A belt clutch on an orchard machine works by a swinging arm with a jockey wheel, and this part is the arm's bearing; each machine has two, so 400 are made a year. It turns on a shoulder screw of 16 mm diameter, whose shoulder is 60.2 mm long between the face of a fixed lug and the screw's head, and it carries a 12 mm steel arm with a 30.3 mm hole, whose outer face lies 60 mm from the lug. At worst the wheel presses with 310 N at 98 mm from the lug's face while an actuator pushes the arm with 740 N at 18 mm, and the arm swings slowly through up to 52 degrees in dust.

The wheel overhangs the arm, so its load tries to tip the arm on the screw. A long bearing answers that. The boss uses nearly the whole shoulder: 59.9 mm, which leaves 0.3 mm of end play, so the tightened screw never clamps it.

The tipping moment is at most 310 x 68 + 740 x 12 = 30 N m about the boss's middle. Over a bore of 16 x 60 mm that gives about 3 MPa at the ends, and the direct load adds 1 MPa. Plain steel on a greased screw bears that at a slow swing, so there is no bush.

The bore is 16.1 mm. The outside is 30 mm, which slips into the arm's hole and leaves a 7 mm wall for the weld. It is turned from S235 bar, since it must weld to the arm, and powder coated with it. The weld can draw the bore in, so a 16.1 mm reamer is run through it afterwards. The bore and both end faces are then masked for the coating: 0.08 mm of powder on each wall would take 0.16 mm off the bore, which has only 0.1 mm of play.

CAD program (build123d, mm):

```python
"""Jockey boss."""

from math import atan2, cos, degrees, dist, radians, sin, tan
from build123d import *

PLAY = 0.2  # the shoulder's length beyond JOCKEY_BOSS; half as much again comes off the boss, so its end play is 0.3
JOCKEY_BOSS = 60


def along(point, angle, length):
    return point[0] + length * cos(radians(angle)), point[1] + length * sin(radians(angle))


def heading(a, b):
    return degrees(atan2(b[1] - a[1], b[0] - a[0]))


def outline(points, plane=Plane.XY):
    """A face through the points; a third number rounds that corner."""
    edges, corners = [], []
    for a, b, c in zip(points[-1:] + points[:-1], points, points[1:] + points[:1]):
        r = b[2] if len(b) > 2 else 0
        back, on = heading(b, a), heading(b, c)
        half = ((on - back + 180) % 360 - 180) / 2
        leg = r / tan(radians(abs(half)))
        corners.append((along(b, back, leg), along(b, on, leg)))
        if r:
            edges.append(Edge.make_three_point_arc(corners[-1][0], along(b, back + half, r / sin(radians(abs(half))) - r), corners[-1][1]))
    edges += [Edge.make_line(a[1], b[0]) for a, b in zip(corners, corners[1:] + corners[:1]) if dist(a[1], b[0]) > 1e-6]
    return plane * Face(Wire(edges))


def section(outside, inside=(), edge=0.5):
    """The half section of a turned piece about Z, from steps (diameter, from, to), with its corners chamfered."""
    out = [(d / 2, z) for d, *ends in outside for z in ends]
    points = out + ([(d / 2, z) for d, *ends in inside for z in ends][::-1] or [(0, out[-1][1]), (0, out[0][1])])
    points = [p for p, before in zip(points, points[-1:] + points[:-1]) if p != before]
    cut = []
    for a, b, c in zip(points[-1:] + points[:-1], points, points[1:] + points[:1]):
        convex = (b[0] - a[0]) * (c[1] - b[1]) - (b[1] - a[1]) * (c[0] - b[0]) > 0
        size = min(edge, 0.4 * dist(a, b), 0.4 * dist(b, c))
        cut += [along(b, heading(b, a), size), along(b, heading(b, c), size)] if convex and b[0] and size > 0.25 else [b]
    return outline(cut, Plane.XZ)


with BuildPart() as boss:
    revolve(section([(30, PLAY / 2, JOCKEY_BOSS)], [(16.1, PLAY / 2, JOCKEY_BOSS)]), Axis.Z)

result = boss.part
```
